A small robot joint needs 100,000 pinions a year to turn a 45-tooth acetal bevel ring at right angles, with a 5:1 reduction, module 0.8 at the ring's 18 mm pitch radius, a 25° pressure angle and ring teeth shifted in by 0.2 module. All distances run along the motor shaft from the point where it crosses the ring's axis: the 3 mm shaft has a flat, 2.5 mm across, from 14.45 mm to its end at 18 mm, and two 2.8 mm screw heads, 4.5 mm to each side of the shaft, end at 14.1 mm. It runs greased at 180 rpm with 60 N mm, 137 N mm at the current limit, in both directions.

Five to one on 45 teeth gives nine teeth. At 25° with a shift of 0.2 module, undercut begins below 2 × (1 − 0.2) / sin² 25° = 9 teeth, so nine just works; the shift also thickens them. At mid-face the pitch radius is about 3.25 mm, and the peak tooth load is 137 / 3.25 = 42 N.

At this volume the pinion is die-cast in zinc. Every section shrinks toward the cone's apex, so the die draws off in that direction without slides. It begins where the flat begins, at 14.45 mm, which leaves 0.35 mm over the screw heads. It ends flush with the shaft, giving a face of 3.55 mm.

The D-shaped bore is 0.03 mm over the shaft, and the flat passes the torque. At the small end a 0.2 mm chamfer leads the shaft in and leaves 0.5 mm of metal to the tooth root.

The part in CadQuery (millimetres):

```python
"""Bevel pinion. Built along z from the cone's apex, with a tooth and the bore's flat toward +y."""

import math
import cadquery as cq

MODULE, PINION_TEETH, RING_TEETH, PRESSURE_ANGLE = 0.8, 9, 45, 25
SHIFT = 0.2
PINION_R, GEAR_R = MODULE * PINION_TEETH / 2, MODULE * RING_TEETH / 2
PINION_FIT = 0.03  # its D bore is broached that much over the shaft: the flat drives it, retaining compound holds it on
MOTOR_FRONT = 12
SHAFT_D = 3
SHAFT_FLAT = 2.5
FLAT_FROM = 2.45
PINION_FROM = MOTOR_FRONT + FLAT_FROM


def polar(r, angle):
    return r * math.cos(math.radians(angle)), r * math.sin(math.radians(angle))


def toward_apex(points, x):
    """A section of a bevel tooth at the large end, carried to x along the cone's rays."""
    return [(y * x / GEAR_R, z * x / GEAR_R) for y, z in points]


def pinion_flank():
    """One flank of the pinion's tooth at the large end, from root to tip, as (radius, half angle)."""
    pressure = math.radians(PRESSURE_ANGLE)
    base, root, tip = PINION_R * math.cos(pressure), PINION_R - MODULE * (1.2 - SHIFT), PINION_R + MODULE * (0.9 + SHIFT)
    at_base = (math.pi / 2 + 2 * SHIFT * math.tan(pressure)) / PINION_TEETH + math.tan(pressure) - pressure
    flank = [(root, math.degrees(at_base))]
    for k in range(5):
        r = base + (tip - base) * k / 4
        roll = math.acos(base / r)
        flank.append((r, math.degrees(at_base - math.tan(roll) + roll)))
    return flank


def d_section(plane, d, across):
    """A round with a flat toward +y."""
    flat = across - d / 2
    half = math.sqrt((d / 2) ** 2 - flat**2)
    return plane.moveTo(-half, flat).threePointArc((0, -d / 2), (half, flat)).close()


stock = 0

pinion = cq.Workplane("XY")
for z in (PINION_FROM, GEAR_R):
    pinion = pinion.copyWorkplane(cq.Workplane("XY", origin=(0, 0, z)))
    for k in range(PINION_TEETH):
        at = 90 + k * 360 / PINION_TEETH
        rise, fall, after = [toward_apex([polar(r, middle + side * half) for r, half in pinion_flank()], z)
                             for middle, side in ((at, -1), (at, 1), (at + 360 / PINION_TEETH, -1))]
        if k == 0:
            pinion = pinion.moveTo(*rise[0])
        pinion = (
            pinion.lineTo(*rise[1])
            .spline(rise[2:], includeCurrent=True)
            .lineTo(*fall[-1])
            .spline(fall[-2:0:-1], includeCurrent=True)
            .lineTo(*fall[0])
            .lineTo(*after[0])
        )
    pinion = pinion.close()
pinion = pinion.loft(ruled=True)

bore = d_section(
    cq.Workplane("XY", origin=(0, 0, PINION_FROM)),
    SHAFT_D + PINION_FIT - 2 * stock,
    SHAFT_FLAT + PINION_FIT - 2 * stock,
).extrude(GEAR_R - PINION_FROM)
pinion = pinion.cut(bore)

mouth = pinion.faces("<Z").val().innerWires()[0]
pinion = pinion.newObject(mouth.Edges()).chamfer(0.2 + stock)

result = pinion
```
